Design the plain end of a conveyor roller: the part that carries the roller's tube on its bearing.

- Tube: 60 mm outside, 3 mm wall. It ends 7 mm from the side frame.
- Bearing: 6003 (17 x 35 x 10 mm), sealed. Its outer face lies 4 mm from the side frame.
- A fixed 17 mm axle runs through the whole roller and must not touch.
- Radial load: 2 kN, when three rollers take a whole 1,200 kg pallet.
- Pallets may run over the very end of the roller, so it should carry there too.
- Indoors, sometimes with wet pallets.
- 3,200 a year.

At 3,200 a year the hub should come off a lathe with little waste, so it starts as thick-walled S235 tube. The spigot is turned and the piece parted off, then faced and bored from the other side.

A 3 mm flange of 60 mm diameter fills the space between the tube's end and the 4 mm gap, so the roller carries right up to its end. Flange and tube are welded together there. Behind it a spigot 17 mm long and 53.7 mm in diameter centres the hub in the 54 mm tube.

The bearing seat is 34.98 mm, a press fit, and 10 mm deep, so the bearing lies flush. The weld runs round this seat and can pull it out of its 0.025 mm tolerance, so it is first bored 0.5 mm too small and finished to size in the welded roller. It stops against a shoulder with a 30 mm bore, which touches only the outer ring and clears the axle by 6.5 mm all round. The welded roller is zinc-plated with the seat masked.

CAD program (build123d, mm):

```python
"""Roller hub. Its outer face is z = 0, 4 mm from the side frame; z runs into the roller."""

from build123d import *

ROLLER_D, ROLLER_WALL = 60, 3
BALL_OD = 35
BALL_W = 10
HUB_FLANGE = 3
HUB_SPIGOT = 17
HUB_BORE = 30
SPIGOT_D = ROLLER_D - 2 * ROLLER_WALL - 0.3
BALL_SEAT = BALL_OD - 0.02


def outline(plane, points):
    """A closed outline; a third number rounds that corner."""
    with BuildSketch(plane, mode=Mode.PRIVATE) as shape:
        Polygon(*[p[:2] for p in points], align=None)
        for u, v, radius in (p for p in points if len(p) == 3):
            fillet(shape.vertices().sort_by_distance((u, v, 0))[0], radius)
    return shape.sketch


def turned(profile, mode=Mode.ADD):
    """A profile of (diameter, z), revolved about z."""
    revolve(outline(Plane.XZ, [(d / 2, *rest) for d, *rest in profile]), Axis.Z, mode=mode)


with BuildPart() as hub:
    end = HUB_FLANGE + HUB_SPIGOT
    turned([(BALL_OD + 1, 0), (ROLLER_D - 1, 0), (ROLLER_D, 0.5), (ROLLER_D, HUB_FLANGE), (SPIGOT_D, HUB_FLANGE), (SPIGOT_D, end - 1), (SPIGOT_D - 2, end),
            (HUB_BORE, end), (HUB_BORE, BALL_W), (BALL_SEAT, BALL_W), (BALL_SEAT, 0.5)])

result = hub.part
```
